- Closes the encoder's room at the back of a servo motor, and comes off for service.
- Datum: the joint face, z = 0, with +z toward the motor.
- Housing: a round drum of 109 mm with four screw beads of 4 mm radius at (±32, ±46), each tapped M4. Its bore is 104 H8, 7 mm deep.
- An O-ring of 1.5 mm cord seals in that bore. After years at about 100 °C it will stick.
- Inside: the nearest electrical parts, within 30 mm of the axis, end at z = +8.
- Coolant splashes the outside; the joint must reach IP65.
- No load beyond handling.
- 10,000 a year.

The cover needs a thin shell, a true spigot and little else, so it is die-cast in A380 and only its spigot, joint face, holes and lever notches are cut. The outline follows the drum and its four beads, with a 3 mm rim under the M4 heads.

The spigot is 103.97 mm across and 6 mm long, 1 mm less than the bore's depth, so the joint face always seats first. Its groove lies 1.15 mm below the bore and squeezes the 1.5 mm cord by 23%. The spigot is hollow to 97 mm, which keeps its wall near the rest in thickness and clear of the electrical parts. The middle is dished 4 mm outward, with a 2.5 mm floor.

A stuck O-ring gives nothing to pull on. Two notches in the rim, above and below, are 1.5 mm deep and take a lever. They stop 0.5 mm outside the bore, so the lever cannot mark the sealing surface.

The model, in CadQuery:

```python
"""Rear cover."""

import math
import cadquery as cq

STOCK = 0.5  # left on faces that are cut
CAST_FILLET = 1.2
LEAD_IN = 0.5
FLANGE = 115
SPIGOT_L = 6
SPIGOT_PLAY = 0.03
GROOVE_DEPTH = 1.15
GROOVE_W = 2
GROOVE_FROM = 2
M4_HOLE = 4.5
DRUM_D = 109
LUG_X, LUG_Y, LUG_R, LUG_BLEND = 32, 46, 4, 2.5
COVER_REGISTER_D = 104
COVER_T, COVER_CROWN_D, COVER_CROWN_H, COVER_SPIGOT_BORE = 3, 84, 4, 97
PRY_D, PRY_CIRCLE, PRY_DEPTH = 12, 117, 1.5  # a notch above and below, to lever the cover off its O-ring


def corners(x, y):
    return [(x, y), (-x, y), (-x, -y), (x, -y)]


def turned(points):
    """A half section revolved about Z, through corners (r, z), or (r, z, radius) where they are rounded."""
    sketch = cq.Sketch().polygon([p[:2] for p in [*points, points[0]]])
    for u, v, *radius in points:
        if radius:
            sketch = sketch.reset().vertices(cq.selectors.NearestToPointSelector((u, v, 0))).fillet(radius[0])
    return cq.Workplane("XZ").placeSketch(sketch.reset()).revolve(360, (0, 0, 0), (0, 1, 0))


def drum_outline():
    """The drum with its two decks and four beads."""

    def meets_drum(v):
        x, y, _ = v.toTuple()
        return abs(math.hypot(x, y) - DRUM_D / 2) < 0.01 and abs(y) > 1

    return (
        cq.Sketch()
        .circle(DRUM_D / 2)
        .rect(2 * LUG_X, 2 * (LUG_Y + LUG_R))
        .push(LUGS)
        .circle(LUG_R)
        .reset()
        .clean()
        .vertices()
        .filter(meets_drum)
        .fillet(LUG_BLEND)
        .reset()
    )


def spigot_profile(register):
    """The cut outline (r, z) of a spigot with its O-ring groove, from its end to its root on the face."""
    r, floor = (register - SPIGOT_PLAY) / 2, register / 2 - GROOVE_DEPTH
    return [
        (r - LEAD_IN, SPIGOT_L),
        (r, SPIGOT_L - LEAD_IN),
        (r, GROOVE_FROM + GROOVE_W),
        (floor, GROOVE_FROM + GROOVE_W),
        (floor, GROOVE_FROM),
        (r, GROOVE_FROM),
        (r, 0),
    ]


LUGS = corners(LUG_X, LUG_Y)
PRY_NOTCHES = [(0, PRY_CIRCLE / 2), (0, -PRY_CIRCLE / 2)]


def cover_casting():
    crown, top = COVER_CROWN_D / 2, -COVER_T - COVER_CROWN_H
    plate = (
        cq.Workplane("XY")
        .workplane(offset=STOCK)
        .placeSketch(drum_outline())
        .extrude(-COVER_T - STOCK, taper=2)
        .faces("<Z")
        .edges()
        .fillet(0.8)
    )
    body = turned([
        (0, SPIGOT_L + STOCK),
        (COVER_REGISTER_D / 2 + 0.4, SPIGOT_L + STOCK),
        (COVER_REGISTER_D / 2 + 0.7, STOCK, 0.8),
        (DRUM_D / 2 - 0.5, STOCK),
        (DRUM_D / 2 - 2, -COVER_T),
        (crown + 0.15, -COVER_T, 0.8),
        (crown, top, 0.8),
        (0, top),
    ])
    hollow = turned([
        (0, SPIGOT_L + STOCK),
        (COVER_SPIGOT_BORE / 2, SPIGOT_L + STOCK),
        (COVER_SPIGOT_BORE / 2 - 0.4, 0, CAST_FILLET),
        (crown - COVER_T, 0, CAST_FILLET),
        (crown - COVER_T - 0.3, top + COVER_T - 0.5, CAST_FILLET),
        (0, top + COVER_T - 0.5),
    ])
    return plate.union(body).cut(hollow)


far, ahead, inside = FLANGE, SPIGOT_L + 2, COVER_SPIGOT_BORE / 2 - 2
cover = (
    cover_casting()
    .cut(turned([(inside, ahead), (inside, SPIGOT_L), *spigot_profile(COVER_REGISTER_D), (far, 0), (far, ahead)]))
    .copyWorkplane(cq.Workplane("XY"))
    .pushPoints(LUGS)
    .hole(M4_HOLE)
    .pushPoints(PRY_NOTCHES)
    .circle(PRY_D / 2)
    .cutBlind(-PRY_DEPTH)
)

result = cover
```
